Users of a heated shaker change its thermal adapters often. Each adapter lies flat on a 3 mm aluminium hot plate and is held by one M3 screw in the middle; this part receives that screw. Measure from the plate's top face.

- Plate: central hole 9 mm across, right through.
- Screw: stands up to 4.5 mm out of the adapter, tightened to 500 N mm.
- Nothing may stand above the plate, or the adapter loses contact.
- Below the plate, the heater leaves a circle 14 mm across free. A rotating crank pin passes 8 mm below the top face.
- It must neither turn nor pull out upward.
- Spilled liquid must not run through to the drive.
- Temperature up to 95 °C, with alcohol and dilute bleach from cleaning.
- Production: 1,000 a year.

A thread cut in the 3 mm aluminium would be short, wear with every change of adapter and leave an open hole above the drive. A turned insert in 303 stainless steel solves all three, with a ring of sealant on its flange.

It is pressed in from below. The flange, 12 mm across and 4 mm thick, bears on the plate's underside. At 500 N mm the screw pulls with about 500 / (0.2 x 3) = 830 N, and this load goes straight into the flange, not into the press fit. The knurled body, 9.08 mm in a 9 mm hole, has to stop rotation, and to keep the insert from being pushed down onto the crank pin when a screw is started.

The knurl's grooves lead spilled liquid down to the flange, where bare metal on metal wouldn't be tight. So the flange's upper face gets a thin ring of neutral-cure silicone sealant, good for 150 °C, laid close to the knurl. The insert is pressed home while the sealant is wet, so that the flange still bears on the plate. The heater leaves 1 mm free round the flange for the little that squeezes out.

The top ends 0.1 mm below the plate's face, so the adapter always lies on the plate. The M3 thread is blind, 5.2 mm deep with a 6 mm pilot hole, and 0.9 mm of steel closes the bottom. The pilot hole must be finished with a flat-bottomed drill: the point of an ordinary 118° drill would go 0.75 mm deeper and leave only 0.15 mm. A 1 mm deep countersink guides the screw. The flange ends 7 mm below the plate's top, 1 mm above the crank pin.

The part in OpenSCAD (millimetres):

```openscad
// Thread insert, upright as fitted. z = 0 is the plate's underside; the plate's top face is at z = PLATE_T.

$fn = 96;

PLATE_T = 3;
INSERT_D = 9;
INSERT_FLANGE_D = 12;
INSERT_FLANGE_H = 4;
INSERT_MOUTH_D = 5;
INSERT_PRESS = 0.08;
INSERT_THREAD = 5.2;
INSERT_PILOT = 6;  // blind

THREAD_D = 3;  // M3, for the thermal adapter's screw
PILOT_D = 2.5;
MOUTH_H = 1;
CHAMFER = 0.3;

top = PLATE_T - 0.1;
press_r = (INSERT_D + INSERT_PRESS) / 2;

module insert() {
    rotate_extrude()
        polygon([
            // flange; its upper face gets a thin ring of silicone sealant before the insert is pressed in
            [0, -INSERT_FLANGE_H],
            [INSERT_FLANGE_D / 2, -INSERT_FLANGE_H],
            [INSERT_FLANGE_D / 2, 0],
            // knurled
            [press_r, 0],
            [press_r, top - CHAMFER],
            [press_r - CHAMFER, top],
            // mouth, thread and pilot
            [INSERT_MOUTH_D / 2, top],
            [THREAD_D / 2, top - MOUTH_H],
            [THREAD_D / 2, top - INSERT_THREAD],
            [PILOT_D / 2, top - INSERT_THREAD],
            [PILOT_D / 2, top - INSERT_PILOT],
            [0, top - INSERT_PILOT]
        ]);
}

insert();
```
